A soldering iron floats up and down on two guide shafts. This plate holds their ball bushes and sits on the clamp of the spindle above the iron. Positions are (X, Y) from the spindle's axis, in mm.

- The bushes are 15 across and go in from above at (±22, 0). Their flanges, 21 × 32, each take two M3 screws at Y ±12.
- The guide shafts are pressed into a block, so their distance may differ slightly from 44.
- The spindle's 15 mm shaft comes down through the middle.
- The clamp lies underneath, with its edge at Y 16 and two M3 threads at (±5, 12).
- The iron must slide freely under its own weight of about 4 N.
- Load: 30 N down and 2.4 N m of tilt.
- Yearly need: 400.

Free sliding decides this piece. Two bushes held rigidly at a fixed distance would bind on shafts that are a few hundredths off. So the first seat is bored to 15.02 mm and locates its bush, while the second is 15.3 mm. That bush finds its place on its own shaft before its flange is screwed down. Both seats are bored in one set-up, so they are parallel.

The plate is milled from 9.53 mm 6061-T6 and anodised. That thickness gives the flange screws thread right through. At 67 × 32 mm it carries both flanges fully. The spindle passes a 15.5 mm hole without touching, since the clamp does the locating.

The clamp's two threads lie on one side, only 4 mm from its edge. Tilt in the bad direction therefore pulls 2,400 / 4 / 2 = 300 N on each M3 screw, which it can bear if it is properly tightened.

The model, in CadQuery:

```python
"""Bush plate."""

import cadquery as cq

PLATE_10 = 9.53
CLEAR = {3: 3.4, 4: 4.5, 5: 5.5, 6: 6.6}
SHAFT_D = 15
BUSH_X = (-22, 22)
BUSH_D = 15
BUSH_SCREW_Y = (-12, 12)
CLAMP_TOP_SCREWS = [(-5, 12), (5, 12)]
BUSH_SEATS = (BUSH_D + 0.02, BUSH_D + 0.3)


def bush_seat(plate, x, d, size=0.5):
    """A through bore with a lead-in at the top face."""
    return plate.pushPoints([(x, 0)]).cskHole(d, d + 2 * size, 90)


plate = (
    cq.Workplane("XY")
    .rect(67, 32)
    .extrude(-PLATE_10)
    .edges("|Z")
    .fillet(1.5)
    .pushPoints([(0, 0)])
    .hole(SHAFT_D + 0.5)
)
for x, seat in zip(BUSH_X, BUSH_SEATS):
    plate = bush_seat(plate, x, seat)

result = (
    plate
    .pushPoints([(x, y) for x in BUSH_X for y in BUSH_SCREW_Y])
    .hole(3)
    .pushPoints(CLAMP_TOP_SCREWS)
    .hole(CLEAR[3])
)
```
